The front of a robot's forearm opens for access to five finger servos, and this cover closes it, flush and in the same gloss white as the shell behind. From the elbow's axis, z down the arm and y forward: the shell's edge lies in the plane y = 2, and its opening runs from z = 40 to 219. The skin to be continued is 96 mm wide and reaches y = 45 at z = 100, narrowing to about 76 mm and y = 36 at the top, and 68 mm and y = 41 at the bottom. Pulleys inside reach y = 33 at x = ±23, z = 63. The shell has pilot holes for 2.9 x 13 mm screws at x = ±39, z = 88 and x = ±24, z = 209. A 24 mm piston passes through the front near the elbow, down to z = 39 when the elbow is fully bent. Visitors may grip the arm. Eighty a year serve both sides.

Since one cover has to fit left and right arms, I keep it symmetrical about the middle.

It is a curved shell with a 2.5 mm wall, so at its deepest the inside lies near y = 42. Beside the upper pulleys the skin curves back and clears them by only about 1 mm. Each end is 0.3 mm short of the opening, to allow for the print and the paint.

Screws driven from the front would leave heads standing on the curved skin. I sink them in 7 mm wells, down to a land 4 mm thick at the shell's edge, so 9 mm of each screw holds in the shell. Posts round the screws join these lands to the wall. Where a well meets the steep side of the skin, its thin outer lip is cut away.

A notch 27 mm wide at the top, down to z = 50, keeps the cover clear of the piston. Two 3 mm holes stand beside it.

The double curve suits nylon powder printing at eighty a year. Filling and sanding remove the grain before the gloss white goes on.

The part in FreeCAD (millimetres):

```python
"""Forearm lid, about the elbow's axis. Here z points up the arm and y to the back, so both have the opposite sign to the brief's."""

import math
import FreeCAD as App
import Part
from FreeCAD import Vector

Y = Vector(0, 1, 0)
LIGHT = (2.9, 13)
WELL_D = 7  # round the head of a 2.9 screw
COVER_WALL, BED_Y, LID_Z, COLLAR_Z, WRIST_Z = 2.5, -2, (-219, -40), -225, -278
LID_WELLS = [(39, -88, -20), (24, -209, -27.5)]  # x and z of the lid's screws; the y at which each well's outer wall ends in a land
FOREARM = ((WRIST_Z, -31, 31, -35, 29, 2.4), (COLLAR_Z, -33.5, 33.5, -41, 35, 2.4), (-195, -36.5, 36.5, -40, 38, 2.3), (-150, -44, 44, -42, 44, 2.3),
           (-100, -48, 48, -45, 48, 2.3), (-60, -44, 44, -41, 45, 2.3), (-34, -36, 36, -34, 37, 2.3))


def block(x0, x1, y0, y1, z0, z1):
    return Part.makeBox(x1 - x0, y1 - y0, z1 - z0, Vector(x0, y0, z0))


def link(x, z, y0, y1, width, length):
    """A slot along y with a round end that reaches y1, extruded along x by length."""
    r = width / 2
    a, b = Vector(x, y0, z - r), Vector(x, y1 - r, z - r)
    c, d = Vector(x, y1 - r, z + r), Vector(x, y0, z + r)
    outline = Part.Wire([
        Part.LineSegment(a, b).toShape(),
        Part.Arc(b, Vector(x, y1, z), c).toShape(),
        Part.LineSegment(c, d).toShape(),
        Part.LineSegment(d, a).toShape(),
    ])
    return Part.Face(outline).extrude(Vector(length, 0, 0))


def both(spots):
    """Spots and their mirror images."""
    return [*spots, *[(-s[0], *s[1:]) for s in spots[::-1]]]


def row_at(rows, z):
    """The row at height z, on curves that pass through the given rows and never overshoot them."""
    k = max(0, min(sum(r[0] <= z for r in rows), len(rows) - 1) - 1)

    def rate(j):
        return [(v - u) / (rows[j + 1][0] - rows[j][0]) for u, v in zip(rows[j], rows[j + 1])]

    def slope(j):
        return [2 * p * q / (p + q) if p * q > 0 else 0
                for p, q in zip(rate(max(j - 1, 0)), rate(min(j, len(rows) - 2)))]

    h = rows[k + 1][0] - rows[k][0]
    t = (z - rows[k][0]) / h
    return [(1 + 2 * t) * (1 - t) ** 2 * a + t * (1 - t) ** 2 * h * p + t * t * (3 - 2 * t) * b + t * t * (t - 1) * h * q
            for a, b, p, q in zip(rows[k], rows[k + 1], slope(k), slope(k + 1))]


def skin_point(row, angle):
    """The point of a row's outline at an angle from +x."""
    z, x0, x1, y0, y1, n = row
    c, s = math.cos(math.radians(angle)), math.sin(math.radians(angle))
    reach = (abs(c) ** n + abs(s) ** n) ** (-1 / n)
    return Vector((x0 + x1 + (x1 - x0) * c * reach) / 2, (y0 + y1 + (y1 - y0) * s * reach) / 2, z)


def levels(rows, count, z0, z1):
    """Heights at even steps along the body's profile."""
    heights = [z0 + (z1 - z0) * k / 600 for k in range(601)]
    fine = [[skin_point(row_at(rows, z), angle) for angle in (0, 90, 180, 270)] for z in heights]
    run = [0]
    for a, b in zip(fine, fine[1:]):
        run.append(run[-1] + max((q - p).Length for p, q in zip(a, b)))
    spots = [z0]
    for k in range(1, count):
        s = run[-1] * k / count
        i = sum(r <= s for r in run) - 1
        spots.append(heights[i] + (heights[i + 1] - heights[i]) * (s - run[i]) / (run[i + 1] - run[i]))
    return [*spots, z1]


def faired(points):
    """Lays the first and the last nine points on plain curves, so that a surface runs out true at its edges."""
    points, stay = list(points), range(0, 9, 2)
    for _ in range(2):
        for k in range(1, 9, 2):
            points[k] = sum((points[i] * math.prod((k - j) / (i - j) for j in stay if j != i) for i in stay), Vector())
        points.reverse()
    return points


def body(rows, wall=0.0, steps=(16, 24), seam=90):
    """A smooth solid lofted through the rows. With wall, the room inside it, longer than they are by wall.
    steps: stations along and round it."""
    z0, z1, rings = rows[0][0] - wall, rows[-1][0] + wall, []
    angles = [seam + 360 * k / steps[1] for k in range(steps[1] + 1)]
    for z in levels(rows, steps[0], z0, z1):
        row, below, above = row_at(rows, z), row_at(rows, z - 1), row_at(rows, z + 1)
        ring = [skin_point(row, angle) for angle in angles]
        if wall:
            for k, angle in enumerate(angles):
                along = skin_point(row, angle + 2) - skin_point(row, angle - 2)
                normal = along.cross(skin_point(above, angle) - skin_point(below, angle))
                normal.normalize()
                way = Vector(normal.x, normal.y, normal.z * ease(z, z0, z0 + 25) * ease(z, z1, z1 - 25))
                ring[k] = ring[k] - way * (wall / way.dot(normal))
        rings.append(faired([*ring[:-1], ring[0]]))
    surface = Part.BSplineSurface()
    surface.interpolate([faired(line) for line in zip(*rings)])
    side = surface.toShape()
    faces = [side]
    for rim in side.Edges:
        if len(rim.Vertexes) == 1:
            cap = Part.Face(Part.Wire([rim]))
            # the caps face away from the middle
            if cap.normalAt(0, 0).z * (rim.Vertexes[0].Z - (z0 + z1) / 2) < 0:
                cap.reverse()
            faces.append(cap)
    return Part.Solid(Part.Shell(faces))


def ease(v, v0, v1):
    """Rises smoothly from 0 at v0 to 1 at v1."""
    t = min(max((v - v0) / (v1 - v0), 0), 1)
    return t * t * (3 - 2 * t)


def clearances(screws, sunk):
    """Clearance holes, and counterbores as deep as sunk over the heads."""
    d, length = LIGHT
    tools = []
    for point in screws:
        tools.append(Part.makeCylinder(d / 2 + 0.2, length + 1, point - Y, Y))
        tools.append(Part.makeCylinder(d + 0.6, sunk, point, -Y))
    return tools


def standoffs(screws, d, top, foot):
    """Round posts on the screws' axes, from top to foot below their heads."""
    return [Part.makeCylinder(d / 2, foot - top, point + Y * top, Y) for point in screws]


LID_SCREWS = [Vector(x, BED_Y - 4, z) for x, z, _ in both(LID_WELLS)]


def forearm_room():
    """The inside of shell and lid, less the posts that screws go through."""
    room = body(FOREARM, COVER_WALL).common(block(-60, 60, -60, 60, *LID_Z))
    return room.cut(standoffs(LID_SCREWS, 10, -50, 60))


def piston_notch():
    notch = block(-13.5, 13.5, -60, -31, -50, 0)
    corners = [e for e in notch.Edges if e.BoundBox.YLength > 28]
    return notch.makeFillet(5, corners)


lid = body(FOREARM).common(block(-60, 60, -60, BED_Y, LID_Z[0] + 0.3, LID_Z[1] - 0.3))
lid = lid.cut(forearm_room())
lid = lid.cut(piston_notch())
lid = lid.cut(block(-15.5, 15.5, -60, BED_Y, -42, LID_Z[1]))
for x in (24, -24):
    lid = lid.cut(Part.makeCylinder(1.5, 40, Vector(x, -60, LID_Z[1] - 8), Y))
for tool in clearances(LID_SCREWS, 45):
    lid = lid.cut(tool)
for x, z, lip in both(LID_WELLS):
    lid = lid.cut(link(x, z, -60, lip, WELL_D, x))

result = lid.removeSplitter()
Part.show(result)
```
